The joint between the first and second arm of our demolition robot needs its pin. The second arm swings on it through 81 degrees, slowly and all day, with up to 200 kN across the joint.

From the joint's middle plane outward, on each side: a bronze bush of 60 mm bore sits in the second arm's tube and bears from 40 to 100 mm. The first arm's bosses, also bored 60 mm, run from 103 to 150 mm, where their outer faces lie. The second arm has 0.5 mm of end play per side, and the fastening must not squeeze that away.

Grease comes through the tube. The pin goes in from one side in the workshop and must be removable on site. Dust and rain; one per machine, 50 a year.

A head on one side and a nut on the other hold this pin, and the nut can be undone on site. The head is 76 mm across and 10 mm thick. At the other end a shoulder stands 301 mm from it, and a slotted round nut on an M50 x 1.5 thread tightens against that shoulder. The nut's pull stays in the pin, so that the arm's fork isn't drawn together and the end play survives. The fork is 300 mm wide. With the shoulder at 300 mm too, a fork that is welded 0.5 mm too wide would meet the nut first and be squeezed by that much. The spare 1 mm allows for that, and the first arm's designer is asked to keep the fork within 301 mm.

A flat on the head, milled 33 mm from the axis, keeps the pin from turning. With a plain disc for a head, it could turn with the nut under the spanner, and at work it could turn in the first arm's steel bosses, which get no grease. The first arm's designer is asked for a stop bar of 40 x 15 x 10 mm, welded on beside that flat with 0.5 mm of play.

With 100 kN on each side, 56.5 mm between the middles of bush and boss gives 5.65 kNm and 267 MPa in bending. That decides for 42CrMo4. Shear is only 35 MPa. The shank is turned, induction-hardened and ground to 59.92 mm. A 3 mm relief behind the thread lets the nut seat fully.

CAD program (FreeCAD, mm):

```python
"""Top pin. The head bears at z = 0; the joint's middle plane lies at z = 150."""

import FreeCAD as App
import Part
from FreeCAD import Vector

RUN = 0.08  # a pin or rod is so much under its bore
LEAD = 1  # lead-in chamfer
PIN_D = 60
PIN_HEAD_T, PIN_HEAD_RIM, PIN_RELIEF_W = 10, 8, 3
PIN_HEAD_FLAT = 33  # from the axis; the first arm's stop bar lies beside it
FORK_SPARE = 1  # the shoulder stands so much beyond the fork, which may be welded too wide
KM10_THREAD, KM10_THICK = 50, 11
ARM_1_W = 270
ARM_1_DOUBLER_T = 15


def half_section(points):
    """The half section of a turned piece, from (diameter, z) points."""
    corners = [Vector(d / 2, 0, z) for d, z in points]
    return Part.Face(Part.makePolygon(corners + corners[:1]))


grip = ARM_1_W + 2 * ARM_1_DOUBLER_T + FORK_SPARE

d, head, relief = PIN_D - RUN, PIN_D + 2 * PIN_HEAD_RIM, KM10_THREAD - 2.4
shoulder, end = grip, grip + KM10_THICK + 3
pin = half_section([
    (0, -PIN_HEAD_T), (head - 4, -PIN_HEAD_T), (head, 2 - PIN_HEAD_T), (head, 0),
    (d, 0), (d, shoulder - LEAD), (d - 2 * LEAD, shoulder), (relief, shoulder),
    (relief, shoulder + PIN_RELIEF_W), (KM10_THREAD, shoulder + PIN_RELIEF_W),
    (KM10_THREAD, end - 1.5), (KM10_THREAD - 3, end), (0, end),
]).revolve(Vector(0, 0, 0), Vector(0, 0, 1), 360)
pin = pin.cut(Part.makeBox(PIN_HEAD_RIM, head, PIN_HEAD_T, Vector(PIN_HEAD_FLAT, -head / 2, -PIN_HEAD_T)))

result = pin
Part.show(result)
```
